Job: make the rear knee of a pallet lift follow the front one. On each side of the shuttle a pair of bars links the two knees, one bar on either side of the linkage, so we need 800 a year.

From the bar's middle, the knee pins are at ±228 mm. They are 20 mm thick and are pushed in from the side, blind, through the arms as well. Each pin has a flat head that must not turn in the outer bar; an M4 screw through the head, 15 mm from the pin toward the middle, holds it. Spacers with 10 mm ends join the pair at ±115. Each bar pulls up to 5 kN, and pushes lightly once the lift has locked. There is 40 mm free above and below the pins' line. Sideways, 13 mm is free from the bar's inner face to the side plate, and the pin's head needs 3 of it.

A flat bar in tension is enough: S355, 6 mm thick and 36 wide with round ends, laser-cut. With the pin's 3 mm head on it, 4 mm stays free to the side plate.

The narrowest section is beside a knee pin: (36 − 20) x 6 = 96 mm². At 5 kN it sees 52 MPa.

The hole spacing decides whether both knees lock together, so the two 20 mm holes and the two 10 mm spacer holes are reamed in a jig. The pin holes have a 0.5 mm countersink on one face, which helps a blind pin find its way in.

M4 threads at ±213 take the screws that hold the pins' heads. Only the outer bar uses them, but cutting them in every bar keeps one pattern for both places.

CAD program (build123d, mm):

```python
"""Tie bar."""

from build123d import *

TOGGLE_Y = 228
PLAY = 0.5
TIE_W = 36
TIE_T = 6
SPACER_END = 10
TIE_SPACER_PITCH = 230
PIN_D = 20
KNEE_SCREW_R = 15
CUT = Mode.SUBTRACT


def about(middle, size):
    return middle - size / 2, middle + size / 2


def holes(spots, d):
    """Round holes in a sketch."""
    with Locations(*spots):
        Circle(d / 2, mode=CUT)


def grid(u, v, du, dv):
    """Two or four spots about (u, v)."""
    return sorted({(a, b) for a in about(u, du) for b in about(v, dv)})


with BuildPart() as bar:
    with BuildSketch():
        SlotCenterToCenter(2 * TOGGLE_Y, TIE_W)
        holes(grid(0, 0, 2 * TOGGLE_Y, 0), PIN_D)
        holes(grid(0, 0, TIE_SPACER_PITCH, 0), SPACER_END)
        holes(grid(0, 0, 2 * (TOGGLE_Y - KNEE_SCREW_R), 0), 4)
    extrude(amount=TIE_T)
    with Locations(*[(x, 0, TIE_T) for x in (-TOGGLE_Y, TOGGLE_Y)]):
        CounterSinkHole(PIN_D / 2, PIN_D / 2 + PLAY, TIE_T, 90)

result = bar.part
```
